Behind a charging contact, current has to pass through an insulating wall to a cable lug, and this part is the way through. The wall is 5 mm thick and its hole is cut to suit. The contact's flat back lies on the wall's outer face. An M5 screw runs from the contact through the part and clamps it with a spring washer and a nut, and at half of them also a lug, 9.5 mm across. The joint must stay tight even if the plastic wall creeps or shrinks. An earthed sheet edge lies 14 mm from the screw's axis. It passes 20 A at 48 V, and 800 are needed a year.

Plastic must not lie in the clamped joint, or the joint loosens as it creeps. So the part reaches right through the wall: its 10 mm stem is 5.1 mm long for a 5 mm wall. The screw then presses contact, post and lug together metal to metal, and the wall keeps 0.1 mm of play. An ordinary ±0.1 mm on both lengths could use that up and pinch the wall by 0.1 mm, so the stem must be turned to 5.1 to 5.2 mm and the wall milled to 4.9 to 5.0 mm, which leaves 0.1 to 0.3 mm.

The flange behind the wall is 16 mm across and 4 mm thick. It stops the part from coming out and gives the 9.5 mm lug a full seat, and it leaves 14 - 8 = 6 mm of air to the earthed edge.

It is turned, drilled 5.5 mm and parted off from copper bar; then the flange is faced, as the lug needs a flat seat. The stem's ring of copper measures 55 mm², so 20 A is under 0.4 A/mm².

CAD program (CadQuery, mm):

```python
"""Contact post. From the face that the lug lies on. Contact, post, lug and spring washer are clamped metal to metal; the plastic wall only lies between contact and flange."""

import cadquery as cq

CHARGE_T = 8  # the plastic's full thickness
CONTACT_SUNK = 3  # recess for the contact, which leaves the 5 mm wall
STEM_D, STEM_FLANGE, STEM_FLANGE_T, STEM_PLAY = 10, 16, 4, 0.1  # contact posts; the play keeps the wall out of the clamped joint
CLEAR = {3: 3.4, 4: 4.5, 5: 5.5, 6: 6.6, 8: 9, 10: 11}  # ISO 273 medium

bore, top = CLEAR[5], STEM_FLANGE_T + STEM_PLAY + CHARGE_T - CONTACT_SUNK
post = (
    cq.Workplane("XY")
    .circle(STEM_FLANGE / 2)
    .extrude(STEM_FLANGE_T)
    .faces("<Z")
    .edges()
    .chamfer(0.5)
    .faces(">Z")
    .workplane()
    .circle(STEM_D / 2)
    .extrude(top - STEM_FLANGE_T)
    .faces(">Z")
    .edges()
    .chamfer(0.3)
    .faces(">Z")
    .workplane()
    .hole(bore)
)

result = post
```
